Twelve gas needles, 2.1 mm thick, slide through the head of a nitrogen evaporator. Each passes two of these glands, one screwed in from above and one from below, which shut in its sealing rings and guide it.

Datum is the face the gland seats on. The hole is M6 x 0.75 for 4.15 mm, then a plain 5.2 mm bore to 6.5 mm deep. At its bottom lies an EPDM ring of 1.8 mm cord, which needs 2.3 mm of height. On the upper gland the needle's cap, with a 4.6 mm neck, must stop 10.5 mm above the datum.

The two seating faces are 16.5 mm apart. The needle's tip hangs 115 mm below the lower one and may lean 1.5 mm in the glands.

Nuts and screw heads beside it leave a radius of 8.7 mm. It is tightened by fingers. Gas is at 0.8 bar; vapour and splashes are water, ethanol, methanol and acetonitrile. 24,000 a year.

At 24,000 a year this is a moulding, thread included. Polypropylene stands up to the listed solvents.

- Height: 10.5 mm, where the cap must stop. It also makes a long guide, with the outer ends of a pair 37.5 mm apart. The bore is 2.3 mm at the nose and, with draft, 2.54 mm at the outer end. The tip can thus lean 0.44 × 104.5 / 37.5 + 0.22, or about 1.5 mm.
- Nose: 4.8 mm across, reaching 4.2 mm in. It passes the hole's thread, so the ring bears on a flat end in a plain bore, with its 2.3 mm of height.
- Thread: 3 mm, four turns. Gas presses the ring with only 0.08 × 17.8 = 1.4 N, so finger-tight is enough.
- Body: 11.5 mm across at the seat, for the fingers, and narrower towards the end.
- Coring: a ring-shaped groove, 8.5 mm deep from the seat, keeps the walls between 1 and 2 mm. Solid, they would be about 4.5 mm and would sink.

The part in build123d (millimetres):

```python
"""Gland."""

from build123d import *

GLAND_D, GLAND_TIP, GLAND_H, GLAND_BELLY = 11.5, 9.5, 10.5, 3
GLAND_THREAD = 3
GLAND_NOSE = 4.2
NEEDLE_HOLE = 2.3


def turned(profile):
    with BuildPart() as piece:
        with BuildSketch(Plane.XZ):
            Polygon(*profile, align=None)
        revolve(axis=Axis.Z)
    return piece.part


r = NEEDLE_HOLE / 2

result = turned([(r, -GLAND_NOSE), (2.4, -GLAND_NOSE), (2.4, -GLAND_THREAD), (3, -GLAND_THREAD), (3, 0), (3.1, 8.5), (4, 8.5), (4.25, 0),  # thread and coring
               (GLAND_D / 2, 0), (GLAND_D / 2, GLAND_BELLY), (GLAND_TIP / 2 + 0.05, GLAND_H - 0.5), (GLAND_TIP / 2 - 0.45, GLAND_H), (r + 0.12, GLAND_H)])
```
